Sixty scanner lamps a year need a cover that turns three rows of LEDs into one even, soft light on the pages below. The rows lie 65 mm apart, about 33 mm above the cover. Four M3 spacers hang down at 105 mm to each side of the lamp's centre and 195 mm to its front and rear. The lamp's housing is 260 x 430 mm, and the ceiling sheets beside it leave an opening 262 mm wide. The lamp gives off about 13 W, so the cover warms by some 15 K, and nothing may drop on the book beneath.

Opal acrylic scatters the light within the sheet, so the rows blend although they lie only about half their spacing above it. It is cut by laser to the housing's 260 x 430 mm, with 3 mm corners, which leaves 1 mm to the ceiling at each side.

At 3 mm the sheet weighs 0.4 kg. Between screws 390 mm apart it sags by about 1.6 mm, which cannot be seen from below and does not change the light.

Acrylic grows about 0.07 mm per metre and kelvin, so 15 K lengthens the 390 mm between the screws by 0.4 mm. The four holes are therefore 4.2 mm for M3 screws. That play lets the sheet move, while the screw heads still cover the holes. It does so only if the screws do not pinch the sheet against the spacers, so each is turned back a quarter turn, about 0.1 mm, once its head touches. Slack screws could work loose over the book, so they have a nylon patch on the thread; liquid threadlocker can crack acrylic.

The part in CadQuery (millimetres):

```python
"""Diffuser."""

import cadquery as cq

TIE_X = 105
LAMP_W = 260
LAMP_L = 430
DIFFUSER_T = 3
LAMP_SPACER_AT = (TIE_X, 195)


result = (
    cq.Workplane("XY")
    .rect(LAMP_W, LAMP_L)
    .extrude(-DIFFUSER_T)
    .edges("|Z")
    .fillet(3)
    .cut(
        cq.Workplane("XY")
        .rarray(2 * LAMP_SPACER_AT[0], 2 * LAMP_SPACER_AT[1], 2, 2)
        .circle(4.2 / 2)
        .extrude(-DIFFUSER_T)
    )
)
```
